Welding students set the torch of a cutting carriage with two hand controls, usually in thick gloves. Design the piece that they turn.

1. It fits a shaft of 7.96 mm diameter that reaches 15.8 mm into it. The shaft has a 2.5 mm cross hole, 5 mm above the piece's underside.
2. Its underside runs just above a fixed hexagon, 24 mm over the corners.
3. Gloved fingers need 20 mm of free height between that hexagon and whatever they grasp.
4. Torque: up to 1 N m.
5. It must come off for service.
6. Both controls are alike, so 1,000 are needed a year.

For gloves I want a broad rim held well up. The rim is 43 mm across and 12 mm thick, and sits on a 19 mm hub that is 22 mm high. That gives the fingers their free height. At 1 N m the hand applies 1 / 0.0215 = 47 N at the rim.

Eight shallow flutes, 1.5 mm deep, give grip without sharp edges. The crown is domed and carries twelve engraved rays.

The bore is reamed 8 mm and is 17 mm deep, so the shaft's end doesn't touch bottom. A 2.5 mm spring pin through hub and shaft carries the torque. The couple across the shaft is 1 / 0.008 = 125 N, which the pin bears easily, and it can be driven out again.

It is turned from 6061 bar, then fluted and cross-drilled.

CAD program (build123d, mm):

```python
"""Slide knob."""

from math import acos, cos, radians, sin, tan
from typing import NamedTuple
from build123d import *

PY = (0, 1, 0)
PZ = (0, 0, 1)
COARSE = {3: 0.5, 4: 0.7, 5: 0.8, 6: 1, 8: 1.25, 10: 1.5}  # ISO 261


class Bore(NamedTuple):
    """A hole from its mouth. Kinds: drill, flat (square floor), ream, bore, tap, thread (tapped in a hole listed before it)."""

    kind: str
    d: float
    at: tuple
    way: tuple
    depth: float
    through: bool = False
    sink: float = 0  # diameter of a 90 degree lead-in
    fine: float = 0  # pitch, if not coarse

    @property
    def pitch(self):
        return self.fine or COARSE[self.d]


def polar(r, angle, x=0, y=0):
    return x + r * cos(radians(angle)), y + r * sin(radians(angle))


def up(kind, d, z, depth, **more):
    return Bore(kind, d, (0, 0, z), PZ, depth, **more)


def land(d, z0, z1, c0=0, c1=0):
    """One diameter of a turned profile, as (diameter, z) points, with its chamfers."""
    return [*([(d - 2 * c0, z0)] if c0 else []), (d, z0 + c0), (d, z1 - c1), *([(d - 2 * c1, z1)] if c1 else [])]


KNOB_PIN = 5
KNOB_D, KNOB_FLUTES, KNOB_FLUTE = 43, 8, (24.5, 4.5)
KNOB = [*land(19, 0, 22, 0.5), *land(KNOB_D, 22, 34, 0.8, 1), (28, 35.2), (26, 36.8), (14, 37.5)]
KNOB_RAYS, KNOB_RAY, RAY_WIDTH, RAY_FLOOR = 12, (4, 11.5), 1.2, 36.4  # sunburst on the crown
KNOB_HOLES = [up("ream", 8, 0, 17, sink=8.6), Bore("drill", 2.5, (0, -9.5, KNOB_PIN), PY, 19, True)]


def place(at, way, x=None):
    return Plane(at, x_dir=x, z_dir=way).location


def outline(corners):
    """A face from corners (x, y) or (x, y, radius)."""
    points, ends, edges = [Vector(c[0], c[1]) for c in corners], [], []
    for k, corner in enumerate(corners):
        p = points[k]
        a, b = (points[k - 1] - p).normalized(), (points[(k + 1) % len(points)] - p).normalized()
        if len(corner) > 2:
            half = acos(a.dot(b)) / 2
            ends.append((p + a * (corner[2] / tan(half)), p + (a + b).normalized() * (corner[2] / sin(half) - corner[2]), p + b * (corner[2] / tan(half))))
        else:
            ends.append((p,))
    for before, here in zip([ends[-1], *ends], ends):
        if (before[-1] - here[0]).length > 1e-6:
            edges.append(Edge.make_line(before[-1], here[0]))
        if len(here) > 1:
            edges.append(Edge.make_three_point_arc(*here))
    face = Face(Wire(edges))
    return face if face.normal_at().Z > 0 else -face


def disc(d, x=0, y=0):
    return Face(Wire.make_circle(d / 2, Plane((x, y, 0))))


def upright(face, z0, z1, mode=Mode.ADD):
    extrude(Plane.XY.offset(z0) * face, z1 - z0, mode=mode)


def spun(profile):
    """The solid of a turned profile, about z."""
    points = [(0, profile[0][1]), *[(d / 2, z) for d, z in profile if d], (0, profile[-1][1])]
    return Solid.revolve(Plane.XZ * outline(points), 360, Axis.Z)


def drill(holes):
    """Cuts holes; threads stand at their major diameter."""
    for h in holes:
        lead = (h.sink - h.d) / 2 if h.sink else 0
        profile = [*([(h.sink, 0)] if lead else []), (h.d, lead), (h.d, h.depth)]
        if not h.through and h.kind in ("tap", "ream"):
            d, more = (h.d - h.pitch, 2 * h.pitch) if h.kind == "tap" else (round(h.d, 1) - 0.2, 1)
            profile += [(d, h.depth), (d, h.depth + more)]
        if not h.through and h.kind in ("tap", "ream", "drill"):
            profile.append((0, profile[-1][1] + 0.3 * profile[-1][0]))
        add(place(h.at, h.way) * spun(profile), mode=Mode.SUBTRACT)


def hexagon(flats):
    return outline([polar(flats / 2 / cos(radians(30)), 60 * k) for k in range(6)])


def turned(profile, holes=(), flats=0):
    """A turned piece with its holes, from round or hexagon bar."""
    with BuildPart() as piece:
        add(spun(profile))
        if flats:
            upright(hexagon(flats), profile[0][1], profile[-1][1], Mode.INTERSECT)
        drill(holes)
    return piece.part


def flutes(flute, count):
    return [disc(2 * flute[1], *polar(flute[0], 360 * (k + 0.5) / count)) for k in range(count)]


def fluted(profile, holes, flute, count):
    with BuildPart() as knob:
        add(turned(profile, holes))
        extrude(flutes(flute, count), profile[-1][1], mode=Mode.SUBTRACT)
    return knob.part


with BuildPart() as knob:
    add(fluted(KNOB, KNOB_HOLES, KNOB_FLUTE, KNOB_FLUTES))
    with BuildSketch(Plane.XY.offset(RAY_FLOOR)), PolarLocations(sum(KNOB_RAY) / 2, KNOB_RAYS):
        SlotCenterToCenter(KNOB_RAY[1] - KNOB_RAY[0], RAY_WIDTH)
    extrude(amount=2, mode=Mode.SUBTRACT)

result = knob.part
```
